- Seals a flat lead where it leaves a servo case, and keeps mud and rain out.
- Lead: three round cores of 1.3 mm, side by side and joined. Datum: the centre of the lead in the window.
- Window in the case wall: 5 mm wide and 2.5 mm high, 1.1 mm deep. Its upper edge is the case's seam, where a soft gasket crosses.
- Pocket behind the window: 6.6 mm wide, from 2.25 mm below the datum to 2.55 mm above, and 0.85 mm deep. Its upper wall belongs to the other half of the case and closes on the part. Two prongs on that half reach down behind the part, to 0.95 mm above the datum; they stand 1.25 mm from the wall round the window.
- Inside the case the lead turns down sharply to a circuit board.
- The part is threaded on the lead before soldering.
- 200,000 a year.

The closing case supplies the squeeze, so the part only has to be a little too big. Its flange is 7 x 5.2 mm in a pocket of 6.6 x 4.8 mm, 0.2 mm over on every side, and that pressure shuts the hole onto the cores. The flange is 1.25 mm thick and so fills the room between the window's wall and the two prongs, which keep it from being pushed in. Its inner 0.4 mm stands out of the pocket, where the squeezed TPE can bulge.

The hole has the lead's own section, three circles joined by a web. A plain slot would leave open grooves between the cores for water to follow.

A nose of 5.2 x 2.7 mm fills the window. It stands 0.1 mm above the seam, so the gasket presses on it and the seal runs on without a gap. At 0.8 mm long it stays inside the wall. On the inner face the hole flares, where the lead bends down to the board. Soft TPE moulds this in one shot, without curing.

CAD program (build123d, mm):

```python
"""Grommet. The origin is the lead's centre at the flange's inner face; Y points up and Z out of the case."""

from build123d import *

COVER_H = 11.2
EDGE_R = 0.5
LIP_H = 1.3
LEAD_IN = 0.3
WINDOW_W, WINDOW_H = 5, 2.5
LEAD_WIRE_D = 1.3
LEAD_H = COVER_H - WINDOW_H / 2
GROMMET_W, GROMMET_T, GROMMET_H, GROMMET_SQUEEZE, NOSE_L = 7, 1.25, 5.2, 0.2, 0.8


def level(z):
    return Plane.XY.offset(z)


with BuildPart() as grommet:
    with BuildSketch():
        with Locations((0, COVER_H + LIP_H + GROMMET_SQUEEZE - LEAD_H)):
            RectangleRounded(GROMMET_W, GROMMET_H, EDGE_R, align=(Align.CENTER, Align.MAX))
    extrude(amount=GROMMET_T)
    with BuildSketch(level(GROMMET_T)):  # nose that fills the window round the lead, and bears on the gasket across it
        Rectangle(WINDOW_W + GROMMET_SQUEEZE, WINDOW_H + GROMMET_SQUEEZE)
    extrude(amount=NOSE_L)
    with BuildSketch():  # the lead's own section, which the case's squeeze closes on it
        with GridLocations(LEAD_WIRE_D, 0, 3, 1):
            Circle(LEAD_WIRE_D / 2)
        Rectangle(2 * LEAD_WIRE_D, LEAD_WIRE_D / 2)
    extrude(amount=GROMMET_T + NOSE_L, mode=Mode.SUBTRACT)
    with BuildSketch():  # flared where the lead turns down to the board
        SlotOverall(3 * LEAD_WIRE_D + 2 * LEAD_IN, LEAD_WIRE_D + 2 * LEAD_IN)
    extrude(amount=GROMMET_T / 2, taper=20, mode=Mode.SUBTRACT)

result = grommet.part
```
